One shaft carries a small fan motor's rotor, its impeller and the worm of a sweep drive, at 2,500 rpm and up to 15 mN m. Measured rearward from the front of the motor's iron, the rotor, which has a 5 mm bore, has its iron from 0 to 16 mm and a 3 mm hub at each end, and must not slip. Two self-aligning oil-filled bushes, also 5 mm, have their middles at -8.6 and 24.6 mm, and are slid on from the ends after the rotor. The impeller's hub reaches from -56 to -42 mm; its bore has a flat 2 mm from the axis in its front 7 mm, and a 3.2 mm retaining clip goes ahead of it. At 52 mm the worm drives a 50-tooth wheel of normal module 0.5 with a 7.2 degree right-hand helix, whose axis passes 14.6 mm away. The ends must stay between -62 and 70 mm. 40,000 are needed a year.

Because the bushes go on from the ends, nothing outside the rotor's seat may be thicker than their bore. The worm is therefore cut into the shaft, with its tips at the shaft's own 4.96 mm.

A pitch diameter of 4 mm follows from the wheel: 14.6 less its pitch radius of 12.6 leaves 2. One start gives a 7.2 degree lead, which matches the helix. The root is 2.75 mm thick; even the motor's full 15 mN m would twist it with only 4 MPa.

The rotor's seat is ground 0.03 mm over its bore for a press fit. The journals have 0.04 mm of play. A flat on the front 10 mm drives the impeller, and its end is the shoulder that the hub is pushed against; a groove ahead takes the clip.

It is 120 mm of C45 bar, turned, milled and then ground, so that seat and journals run true.

The model, in CadQuery:

```python
"""Shaft. z runs rearward along its axis, from 14 mm ahead of the front of the motor's iron. The worm is cut on its tail"""

from math import asin, cos, degrees, pi, radians, tan
import cadquery as cq

ROTOR_PRESS = 0.03  # interference of the ground seat
STACK_Y = 14
STACK_T = 16
SHAFT_D, SHAFT_PLAY, SHAFT_FRONT, SHAFT_REAR, SHAFT_CHAMFER, SHAFT_FLAT, FLAT_END = 5, 0.04, -45, 75, 0.4, 2, -35
FAN_Y = -42
GROOVE_D, GROOVE_W, GROOVE_Y = 3.2, 0.65, FAN_Y - 0.25  # for a DIN 6799 3.2 clip
WORM_MODULE = 0.5
WORM_PITCH_D = 4
WORM_TURNS = 11
GEAR_Y = 66
HELIX = degrees(asin(WORM_MODULE / WORM_PITCH_D))  # the worm's lead angle, and the wheel's helix; both right-handed
WORM_LEAD, WORM_DEPTH = pi * WORM_MODULE / cos(radians(HELIX)), 2.25 * WORM_MODULE
WORM_START = GEAR_Y - WORM_TURNS // 2 * WORM_LEAD
WORM_RELIEF = (WORM_START - 1.5, WORM_START + 0.5)


def slope(angle):
    return tan(radians(angle))


def turned(points):
    """Revolves a profile of (radius, z) about z."""
    return cq.Workplane("YZ").polyline(points).close().revolve(360, (0, 0, 0), (0, 1, 0))


r, seat, groove_r, root = (SHAFT_D - SHAFT_PLAY) / 2, (SHAFT_D + ROTOR_PRESS) / 2, GROOVE_D / 2, SHAFT_D / 2 - WORM_DEPTH
width = lambda radius: WORM_LEAD / 4 + (radius - WORM_PITCH_D / 2) * slope(20)

# the groove runs deeper than the root; the core fills it up to there
inner, outer = root - 0.2, r + 0.2
helix = cq.Wire.makeHelix(WORM_LEAD, (WORM_TURNS + 2) * WORM_LEAD, r)
groove = (
    cq.Workplane("XZ")
    .polyline([(inner, -width(inner)), (outer, -width(outer)), (outer, width(outer)), (inner, width(inner))])
    .close()
    .sweep(helix, isFrenet=True)
    .translate((0, 0, WORM_START - WORM_LEAD))
)

front = turned([
    (0, SHAFT_FRONT), (r - SHAFT_CHAMFER, SHAFT_FRONT), (r, SHAFT_FRONT + SHAFT_CHAMFER),
    (r, GROOVE_Y - GROOVE_W), (groove_r, GROOVE_Y - GROOVE_W), (groove_r, GROOVE_Y), (r, GROOVE_Y),
    (r, STACK_Y), (seat, STACK_Y), (seat, STACK_Y + STACK_T), (r, STACK_Y + STACK_T),
    (r, WORM_RELIEF[0]), (0, WORM_RELIEF[0]),
])
flat = (
    cq.Workplane("XY", origin=(SHAFT_FLAT + 2, 0, FLAT_END))
    .rect(4, 8)
    .extrude(SHAFT_FRONT - FLAT_END)
)
worm = turned([
    (0, WORM_RELIEF[1]), (r, WORM_RELIEF[1]), (r, SHAFT_REAR - SHAFT_CHAMFER),
    (r - SHAFT_CHAMFER, SHAFT_REAR), (0, SHAFT_REAR),
])
core = turned([(0, WORM_RELIEF[0] - 2), (root, WORM_RELIEF[0] - 2), (root, SHAFT_REAR), (0, SHAFT_REAR)])

shaft = front.cut(flat).cut(groove).union(core).union(worm.cut(groove))

result = shaft
```
